If the waist of a welding robot runs away, this part must stop it once, and may be scrapped afterwards.
- It stands upright in an iron column about 70 mm across, which can take a hole up to 80 mm deep. Heights count from the column's top.
- A lug on the turret comes round at the same radius. Its lower edge is at 61 mm, and the turret's hood passes over at 78 mm.
- A polyurethane sleeve, 36 mm outside and 36 mm long, goes on the free end to soften light contacts.
- Energy to absorb: 850 J. The castings bear up to 40 kN.
- The lug must not slip over the top.
- A dealer has to be able to replace it.
- Yearly need: 300.

A bending pin takes the energy at a nearly constant force, so the diameter settles everything. At 24.96 mm, with a flow stress near 850 N/mm², the plastic moment is 24.96³ / 6 x 850 = 2.2 kN m. The force at the lug is 2.2 / 0.061 = 36 kN, and 850 J bends the pin by 850 / 2,200 = 0.39 rad, or 22°.

An 18 mm pin would yield at 0.83 kN m and bend 59°. Even the sleeve's highest corner would drop to about 53 mm, and the lug would pass over it.

The pin stands 73 mm out, 5 mm under the hood, and 70 mm in the column. Quenched and tempered 42CrMo4 bends a long way before it breaks. It is turned from bar and blackened, with 1 mm chamfers at both ends. The diameter leaves 0.04 mm in a 25 mm socket for retaining compound, which lets go when heated.

CAD program (CadQuery, mm):

```python
"""Stop pin."""

import cadquery as cq

D, SOCKET, FREE = 25, 70, 73  # socket and free: the lengths in the casting and out of it
PIN_PLAY = 0.04

result = (
    cq.Workplane("XY")
    .workplane(offset=-SOCKET)
    .circle((D - PIN_PLAY) / 2)
    .extrude(SOCKET + FREE)
    .edges("%CIRCLE")
    .chamfer(1)
)
```
